Each end of our vacuum bottle needs a gas-tight transition from glass to a stainless end plate. Heights count along the bottle's axis from the plane where the contacts meet.

**Glass:** borosilicate 3.3, which expands by 3.3 x 10⁻⁶ per kelvin. Its end face is at 98 mm. The shoulder there is 8 mm thick with an 80 mm mouth, and it can be worked hot, so a part may be sunk into it.

**End plate:** a cup with a rim of 84.4 mm outside diameter and a 1 mm lip that ends at 114 mm. Stainless steel expands about five times as much as the glass. The plate goes in last, when the glass joint is already finished and must not be overheated or strained.

**Around it:** a metal skirt with an 88 mm bore, which must not be touched.

The bottle holds less than 0.001 Pa for life, with the atmosphere outside. Two per bottle, 3,000 a year.

Glass and stainless steel cannot be joined directly, because the steel's growth would crack the glass. This ring separates them. It is Kovar, bored and parted off tube.

Kovar does not match this glass, though: it expands by about 5 x 10⁻⁶ per kelvin against 3.3. Over the 500 K from where the glass sets to room temperature, that can strain the joint by 1.7 x 10⁻⁶ x 500 = 0.00085, or 0.00085 x 64,000 = 54 MPa in the glass, which bears only about 10 in tension for long. The seal would crack or leak. The envelope's designer is therefore asked to replace the 3.3 glass, in the same shape, with a borosilicate made for sealing to Kovar, of about 5 x 10⁻⁶ per kelvin. That glass shrinks with the ring. The ring is drawn for it, and must not be sealed into borosilicate 3.3.

It is 86 mm outside, 84.46 mm inside and 20 mm long. The lower 4 mm are sunk hot into the 8 mm shoulder, so glass wets the ring on both sides and 4 mm of glass remain beneath it. The other 16 mm stand free up to the plate's rim at 114 mm, where the two edges are welded together.

Length and thinness protect the glass. Bending from the plate's growth dies away over a few times √(43 x 0.77) = 5.8 mm, and the weld is 16 mm off. The same distance keeps its heat away.

The 0.77 mm wall is still ample for the atmosphere: 0.1 x 43 / 0.77 = 5.6 MPa. It is also close to the plate's 1 mm lip, so both edges melt together. The skirt stays 1 mm clear.

The part in OpenSCAD (millimetres):

```openscad
// Seal ring. Sealed to the glass first, and welded edge to edge with the end
// plate's rim last. Long and thin, it keeps the plate's greater expansion off
// the glass. z = 0 is the end sunk into the glass, 94 mm from the plane where
// the contacts meet, and z points away from the contacts.
// Kovar, for an envelope of borosilicate made for sealing to Kovar, of about
// 5e-6 per kelvin; borosilicate 3.3 would crack or leak.

$fn = 360;

RUN = 0.06;
SEAL_R = 43;
SEAL_WALL = 0.8;
SEAL_H = 16;
SEAL_SUNK = 4;
END_PLATE_R = SEAL_R - SEAL_WALL;

module ring(outside, inside) {
    difference() {
        circle(d = outside);
        circle(d = inside);
    }
}

bore = 2 * END_PLATE_R + RUN;
outside = 2 * SEAL_R;
length = SEAL_SUNK + SEAL_H;

module sleeve() {
    linear_extrude(height = length)
        ring(outside, bore);
}

sleeve();
```
